This is the front skin of a laser welder's cabinet, 120 a year. Heights are from the floor, widths from the cabinet's centre. It covers a frame 1,157 mm wide from 85 to 596 mm, and the front edges of the 1.5 mm skins on the frame's sides. Above that it must close the gap between two tubes whose inner faces are at ±538 mm, up to a table at 635 mm. A keyboard drawer's hangers pass through it, from 500 mm left to 144 mm right and from 541 to 596 mm. The drawer's tray slides between them, from 541 to 586 mm, and when pulled out its back stands 94 mm in front of this skin. A cable grommet for a 30 mm hole sits 400 mm right at 560 mm. The cabinet floor's top is at 138 mm, with a laser behind up to 310 mm. Two rear fans with about 170 cm² of free area draw air in through this skin, and nothing thicker than 2.5 mm may enter.

The panel is a flat laser-cut blank of 1.5 mm DC01, 1,160 mm wide, stitch welded to the frame, which keeps it flat. A tab rises between the tubes to 633 mm, 1 mm clear at each side and 2 mm below the table. The drawer's window is 646 x 62 mm, leaving 1 mm beside the hangers.

Air enters through 384 slots of 28 x 2.5 mm. That is about 264 cm², half as much again as the fans' free area, so the skin doesn't choke them. The slot width keeps out anything thicker than 2.5 mm, but the drawer's window alone doesn't: it leaves 6 mm under the shut tray, and with the drawer pulled out a hand could reach through its 62 mm into a cabinet with 230 V wiring. So a box of 1.5 mm sheet, a folded U with a back, is welded behind the window and closes the drawer in. It is 646 mm wide and 325 mm deep inside, 1 mm clear of the hangers' sides and 1.5 mm of their ends. Its sides rise to 633 mm, which makes the table its lid, and are cut out 1 mm clear of the cross tube over the hangers' ends, to which they are stitched. No gap is over 2.5 mm. Until the table is on, the hangers' welds and the slides' screws are reached from above. With the box behind it, the panel goes in from the front, before the hangers and the tube under the table's front edge.

The keyboard's lead leaves by an 18 mm hole in the box's back, with the slack for the drawer's pull left inside the box. An open cable grommet at 560 mm lets too much in as well: its 24 mm bore holds only six 4.5 mm leads, which leaves about 10 mm beside them. Both holes therefore get a grommet with a closed membrane that each lead pierces; a USB plug goes through a slit that closes behind it.

The rows start at 145 mm, just above the floor sheet, and end at 226 mm, so cool air meets the laser first. Rows are staggered in three fields, with 62 mm of plain sheet between fields. The panel's cut edges are brushed by 0.2 mm before powder coating; the box's are left as cut. They lie close under the table and the tube, where no hand meets them once the table is on; until then, whoever reaches into the box wears gloves.

The part in CadQuery (millimetres):

```python
"""Front panel."""

import cadquery as cq

TABLE_W = 1200
TABLE_T = 15
TABLE_Z = 650
BRUSHED = 0.2
TOP_W = 60
TOP_H = 40
TUBE_R = 6
FACING = 1  # taken off the top of the frame after welding
TOP_INSET = 32  # table edge to the middle of the tubes and their screws
CABINET_W = 1160
CABINET_Z = 85
SKIN = 1.5
FRAME_TOP = TABLE_Z - TABLE_T
FRAME_UNDER = FRAME_TOP + FACING - TOP_H
RING_X = TABLE_W / 2 - TOP_INSET
VENT, VENT_PITCH, VENT_COLUMNS, VENT_ROWS, VENT_Z, VENT_FIELDS = (28, 2.5), (33.5, 5.8), 9, 15, 145, (-358, 0, 358)
APRON_Z = 535
DRAWER_X = -178
TRAY_W = 610
SLIDE_T = 13
HANGER_T = 4
HANGER_END, CROSS_TUBE = 325, 300  # behind the panel's face: the hangers' ends, and the middle of the tube above them
LEAD_D, LEAD_Z = 18, 565  # the keyboard lead's hole, for a membrane grommet
DRAWER_GAP = TRAY_W / 2 + SLIDE_T + HANGER_T + 1
ENTRY_D = 30  # for a membrane grommet
FRONT_ENTRY = (400, 560)


def mirrored(half):
    """A whole outline from its right half."""
    return half + [(-x, z) for x, z in reversed(half)]


def make_front_panel(edge=BRUSHED):
    half, tab = CABINET_W / 2, RING_X - TOP_W / 2 - 1
    slots = [(field + VENT_PITCH[0] * (k - (VENT_COLUMNS - 1 - row % 2) / 2), VENT_Z + VENT_PITCH[1] * row)
             for field in VENT_FIELDS for row in range(VENT_ROWS) for k in range(VENT_COLUMNS - row % 2)]
    vent = cq.Workplane("ZX").slot2D(*VENT, 90).extrude(SKIN)
    if edge:
        vent = vent.union(cq.Workplane("ZX").slot2D(*(size + 2 * edge for size in VENT), 90).extrude(edge, taper=45))

    x0, rear, top = DRAWER_X - DRAWER_GAP, HANGER_END + SKIN, FRAME_TOP - 2
    notch, under, end = CROSS_TUBE - TOP_W / 2 - 1, FRAME_UNDER - 1, rear + 2 * SKIN

    # closes the drawer in: a folded U with a back, and the table as its lid
    enclosure = (
        cq.Workplane(origin=(x0 - SKIN, SKIN, APRON_Z - SKIN))
        .box(2 * (DRAWER_GAP + SKIN), rear, top - APRON_Z + SKIN, centered=False)
        .edges("|Y and <Z").fillet(2 * SKIN)
    )
    inside = (
        cq.Workplane(origin=(x0, SKIN, APRON_Z))
        .box(2 * DRAWER_GAP, rear - SKIN, top - APRON_Z, centered=False)
        .edges("|Y and <Z").fillet(SKIN)
    )
    # room for the cross tube
    tube_room = (
        cq.Workplane(origin=(-half, notch, under))
        .box(CABINET_W, end - notch, FRAME_TOP - under, centered=False)
        .edges("|X and <Y and <Z").fillet(TUBE_R + 1)
    )
    lead = cq.Workplane("XZ", origin=(DRAWER_X, rear, LEAD_Z)).circle(LEAD_D / 2).extrude(-SKIN)
    enclosure = enclosure.cut(inside).cut(tube_room).cut(lead)

    opening = (
        cq.Workplane(origin=(x0, 0, APRON_Z))
        .box(2 * DRAWER_GAP, SKIN, FRAME_UNDER + 1 - APRON_Z, centered=False)
        .edges("|Y").fillet(1)
    )
    entry = cq.Workplane("XZ").center(*FRONT_ENTRY).circle(ENTRY_D / 2).extrude(-SKIN)
    panel = (
        cq.Workplane("XZ")
        .polyline(mirrored([(half, CABINET_Z), (half, FRAME_UNDER), (tab, FRAME_UNDER), (tab, FRAME_TOP - 2)]))
        .close()
        .extrude(-SKIN)
        .cut(opening)
        .cut(entry)
    )
    if edge:
        panel = panel.faces("<Y or >Y").edges().chamfer(edge)

    vents = cq.Compound.makeCompound([vent.val().moved(cq.Location((x, 0, z))) for x, z in slots])
    return panel.union(enclosure).cut(cq.Workplane(obj=vents))


result = make_front_panel()
```
